A sheet-steel electrical cabinet has a screwed-on door, and the opening needs a firm edge along its top and bottom for the door screws. The same part should serve both places.

The opening is 1,900 mm wide between two folded lips of 3 mm sheet, and the part sits between them, flush with their outer face. Heights from the cabinet's floor sheet: the clear opening runs from 0 to 574 mm, while the door covers from 3 mm below to 547 mm. The door is a flat 3 mm sheet, taken off for service with M6 screws. Drives inside need the opening as free as possible: keep at least 400 mm clear.

The load is only the door's 25 kg and the pressure of its screws. Eight a year.

A 3 mm edge would give an M6 screw only three turns of thread, so I weld in something thicker. S235 flat, 60 × 6 mm, sawn to 1,900 mm, fits between the lips and gives six turns. Two of them leave 454 mm clear.

Three M6 threads at 900 mm pitch hold the door, the outer ones 50 mm from the ends.

They sit 15 mm off the rail's centre line, toward the opening, because the door stops 27 mm below the top of the opening. Holes on the centre line of the upper rail would come only 3 mm from the door's edge. Offset, they are 18 mm inside it. The lower rail is the same piece turned over, so its threads also lie toward the opening.

The rail is drilled and tapped before welding, and powder-coated with the cabinet, its threads plugged against the powder.

The part in CadQuery (millimetres):

```python
"""Door rail, drawn about its own middle as the lower one lies: z up toward the opening, the door on the +y side. Its middle is 30 mm above the cabinet's floor sheet."""

import cadquery as cq

CABINET_X = 995
CABINET_LIP = 45
DOOR_RAIL = (2 * (CABINET_X - CABINET_LIP), 6, 60)

rail = (
    cq.Workplane("XY")
    .box(*DOOR_RAIL)
    .faces("<Y")
    .workplane(origin=(0, 0, 15))
    .rarray(900, 1, 3, 1)
    .hole(6)
)

result = rail
```
